Removable underside of a sloping console. It carries the electronics and sheds their heat.

- Datum: centre plane, and the towers' mounting line. Sizes are (forward, right) in mm.
- Shell: 764 wide, front at 203 with 70 mm corner radii, rear wall at 42. Beyond ±332 it runs back to 25.
- Shell screws, M4: (52.5 and 192.5; 0, ±290).
- Power supply, 81 × 232: M3 at (159 ± 30, 140 ± 105).
- Control board, 120 × 190: M3 at (126 ± 55; −230, −140, −50). It stands 6.5 mm clear of the floor on press-in standoffs, which take 4.2 mm holes. Its motor bridges need cooling through the floor, and thermal pads fill the gap beneath them.
- Sockets, plugged from below: 16 mm at (105, ±255), (105, −338), (68, −338); 20 mm at (105, ±296); mains inlet 32 × 28 at (85, 150).
- Earth stud, M4: (95, 205).
- Load: up to 3 kg. The slope is 23°, rising forward.
- 200 a year.

Heat picks the material. Aluminium 5052 conducts more than twice as well as sheet steel, so the floor itself serves as the heat sink for the supply and the bridges, and no separate one is needed. It is also a third of steel's weight.

The part stays flat: one laser-cut blank of 1.5 mm with every opening in it. Six screws round the edge hold it to the shell, which gives it enough stiffness for 3 kg.

Twelve slots, each 34 × 3 mm, let air through between board and supply. They lie in two rows 77 mm apart along the slope, so one row is 30 mm higher than the other, and warm air can leave by one while cool air enters by the other. At 3 mm they keep fingers out.

Socket holes are 0.3 mm over size, to allow for the coating. The shell's screws get 5 mm holes. The lower edge is broken by 0.3 mm, since hands reach under it for the plugs. The earth point is masked, so that it stays bare metal.

The model, in CadQuery:

```python
"""Console floor.

Forward is -x, along the slope from the towers' mounting line; +y is to the right. The underside lies at z = 0.
"""

import math
import cadquery as cq

SIDES = (-1, 1)
TUBE_W = 50
SKIN = 1.5
CLEAR = {3: 3.4, 4: 4.5, 6: 6.6, 8: 9, 10: 11}  # clearance holes by thread
TRACK = 357  # middle of each tower from the centre plane
TOWER_IN, TOWER_OUT = TRACK - TUBE_W / 2, TRACK + TUBE_W / 2
TAB_HOLE = 9
STANDOFF_D = 4.2
DESK_L = 203
DESK_BACK = -42
DESK_R = 70
INLET_AT, INLET_HOLE = (-85, 150), (32, 28)  # IEC 60320 C14 with fuse drawer
SOCKET_X = -105
SENSOR_SOCKETS, LIFT_SOCKET, HAND_SOCKET = [(SOCKET_X, s * 255) for s in SIDES], (SOCKET_X, -338), (-68, -338)
SMALL_SOCKETS, SMALL_D = [*SENSOR_SOCKETS, LIFT_SOCKET, HAND_SOCKET], 16
MOTOR_SOCKETS, MOTOR_D = [(SOCKET_X, s * 296) for s in SIDES], 20
SUPPLY_AT = (-159, 140)
SUPPLY_SCREWS = [(SUPPLY_AT[0] + i * 30, SUPPLY_AT[1] + j * 105) for i in SIDES for j in SIDES]
PCB_AT = (-126, -140)
PCB = (120, 190)
PCB_SCREWS = [(PCB_AT[0] + i * (PCB[0] / 2 - 5), PCB_AT[1] + j * (PCB[1] / 2 - 5)) for i in SIDES for j in (-1, 0, 1)]
EARTH_AT = (-95, 205)
FLOOR_TABS = [(-DESK_L + SKIN, y, 0) for y in (-290, 0, 290)] + [(DESK_BACK - SKIN, y, 180) for y in (-290, 0, 290)]
VENTS = [(x, -38 + 10 * k) for x in (-162, -85) for k in range(6)]  # a high and a low row, between board and supply


def polar(r, angle):
    return r * math.cos(math.radians(angle)), r * math.sin(math.radians(angle))


def tab_hole(x, y, angle):
    return x + polar(TAB_HOLE, angle)[0], y + polar(TAB_HOLE, angle)[1]


def desk_plan(rear):
    """Corners of the floor, before rounding."""
    return [(rear, -TOWER_OUT), (rear, -TOWER_IN), (DESK_BACK, -TOWER_IN), (DESK_BACK, TOWER_IN), (rear, TOWER_IN), (rear, TOWER_OUT), (-DESK_L, TOWER_OUT), (-DESK_L, -TOWER_OUT)]


floor = (
    cq.Workplane("XY")
    .polyline(desk_plan(DESK_BACK + 17))
    .close()
    .extrude(SKIN)
    .edges("|Z and <X")
    .fillet(DESK_R)
    .edges("|Z")
    .filter(lambda e: abs(e.Center().x - DESK_BACK) < 0.01)
    .fillet(2 * SKIN - 2)
)

for places, d in (
    (SMALL_SOCKETS, SMALL_D + 0.3),
    (MOTOR_SOCKETS, MOTOR_D + 0.3),
    ([tab_hole(*tab) for tab in FLOOR_TABS], 5),
    ([EARTH_AT], 4),
    (PCB_SCREWS, STANDOFF_D),
    (SUPPLY_SCREWS, CLEAR[3]),
):
    floor = floor.cut(cq.Workplane("XY").pushPoints(places).circle(d / 2).extrude(SKIN))

floor = floor.cut(cq.Workplane("XY").pushPoints([INLET_AT]).rect(*INLET_HOLE).extrude(SKIN))
floor = floor.cut(cq.Workplane("XY").pushPoints(VENTS).slot2D(34, 3).extrude(SKIN))

result = floor
```
